Where a motor's power cable enters, a flat plastic cover closes a pocket in the cast frame. The joint between them needs a seal.
- The pocket's mouth is 14 × 15.8 mm with 3 mm corners.
- Round it runs a rebate in the frame, 1 mm deep and 2.7 mm wide, with outer corners of 5.7 mm.
- The cover's underside is flat and screws down solid onto the frame, outside the rebate. Over the pocket it has a square-cornered opening for the leads, 15 mm across the mouth's 14 mm and 12.7 mm along its 15.8 mm.
- Only four M3 screws close the joint, so the seal must be soft.
- Oil mist and hose water, IP65; the frame gets warm.
- The cover may be opened for service.
- 8,000 pieces a year.

Soft and oil-proof points to closed-cell nitrile foam: it yields under a plastic cover that a solid rubber ring could bow, and its closed cells do not soak up water. It is cut from sheet with a steel-rule die.

The thickness follows from the rebate. At 1.5 mm the foam is squeezed to 1 mm, by a third, and since cover and frame meet solidly round it, the screws cannot crush it further.

The inner edge follows the pocket's mouth, 14 × 15.8 mm, so nothing hangs in the way of the leads. The band is 2.5 mm wide all round, which makes the outside 19 × 20.8 mm with 5.5 mm corners. That leaves 0.2 mm to the rebate's wall, so the gasket drops in without being stretched. The cover's opening is 0.5 mm wider than the mouth on each side, so the cover presses 2 mm of the band along the long sides, and at least 1.5 mm at the corners.

The part in CadQuery (millimetres):

```python
"""Lead gasket."""

import cadquery as cq

PAD_POCKET = (14, -5.6, 10.2)
PAD_POCKET_R = 3
GASKET_T = 1.5
GASKET_W = 2.5


def pocket_block(grow):
    """The mouth of the frame's pocket, grown all round, as thick as the gasket. Its middle lies at y = 2.3, not at the origin."""
    width, low, high = PAD_POCKET
    return (
        cq.Workplane("XY")
        .center(0, (low + high) / 2)
        .rect(width + 2 * grow, high - low + 2 * grow)
        .extrude(GASKET_T)
        .edges("|Z")
        .fillet(PAD_POCKET_R + grow)
    )


gasket = pocket_block(GASKET_W).cut(pocket_block(0))

result = gasket
```
